- Four of these carry a shelf with a valve box on a robot's elbow.
- The shelf's underside lies 40 mm above two long pads on the elbow's casting, milled flat in one plane; two posts stand on each.
- At each post an M8 screw passes down through the 5 mm shelf into the pad and is tightened to 16 kN.
- Pads and shelf are aluminium; the posts' ends shouldn't press them with more than 100 MPa.
- Shelf and box weigh 3 kg and are shaken with up to 3 g, so about 90 N sideways on all four.
- Indoor dust, no paint booth for small parts.
- 1,600 a year.

The 90 N of shaking is small; the screw's 16 kN is the real load. It goes through the post's end faces into soft aluminium, so their area sets the diameter. With a 9 mm hole for the M8 and 0.5 mm chamfers, a 16 mm post would have 98 mm² and press with 163 MPa. At 20 mm it has 205 mm² and 78 MPa.

The post is a plain sleeve, 40 mm long. One long screw clamps shelf, post and pad together, so it needs no threads of its own and can't work loose in two places.

I turn it from C45 bar and part it off to length. All four must be equally long, or the shelf is bent when the screws are tightened. Blackening is enough against rust in a dry hall.

CAD program (CadQuery, mm):

```python
"""Shelf post."""

import cadquery as cq

LEAD = 0.5
CLEAR = {3: 3.4, 4: 4.5, 5: 5.5, 6: 6.6, 8: 9, 10: 11, 12: 13.5, 16: 18}

POST_H = 40

result = (
    cq.Workplane("XY")
    .circle(20 / 2)
    .circle(CLEAR[8] / 2)
    .extrude(POST_H)
    .faces("|Z")
    .edges()
    .chamfer(LEAD)
)
```
